- Carries the gearmotor of a lift on a welded base plate, whose surface isn't machined.
- Datum: the base plate's top, below the gearbox's middle; x along the output shaft.
- Slotted shims, 50 mm square and about 2 mm thick, lie on the base plate at the four screws and set level and height.
- The gearbox's foot is 150 mm along x by 140 mm, and its underside must stand 14 mm above the datum. Four M10 screws at x = ±62, y = ±50 go down into the base plate.
- Sheet guards pass on both sides; their inner faces are at y = ±80.
- Load: a 37 kg gearmotor with its motor overhanging to the rear, and up to 90 N m about the output shaft.
- One per machine, ten a year.

The gearbox needs a flat seat that the welded base can't give. Machining the whole base for one small foot would be wasteful, so the flat face is a loose plate that can be shimmed into line with the shafts.

Between the 2 mm shims and the foot there is room for 12 mm. I laser cut the outline from S355, then face it and drill it. At 170 × 150 mm it reaches past the foot by 10 mm along the shaft and 5 mm across it. That leaves 5 mm to each guard, enough to shift the pad during alignment.

The four holes are 11 mm, with no thread: the gearbox's screws pass through and clamp foot, pad and shims together, directly above each shim. The play in the holes allows small corrections sideways. Corners have a radius of 10 mm.

CAD program (build123d, mm):

```python
"""Motor pad. z = 0 is its underside, which lies on the shims, 2 above the base plate's top."""

from build123d import *

def corners(dx, dy, x=0, y=0):
    return [(x + i * dx, y + j * dy) for i in (-1, 1) for j in (-1, 1)]


CLEAR = {5: 5.5, 6: 6.6, 8: 9, 10: 11, 12: 13.5, 16: 17.5, 20: 22}
MOTOR_PAD = (170, 150, 12)
MOTOR_BOLTS = corners(62, 50)
CUT = Mode.SUBTRACT


def holes(d, points):
    """Holes in a sketch."""
    with Locations(points):
        Circle(d / 2, mode=CUT)


with BuildPart() as pad:
    with BuildSketch():
        RectangleRounded(*MOTOR_PAD[:2], 10)
        holes(CLEAR[10], MOTOR_BOLTS)
    extrude(amount=MOTOR_PAD[2])

result = pad.part
```
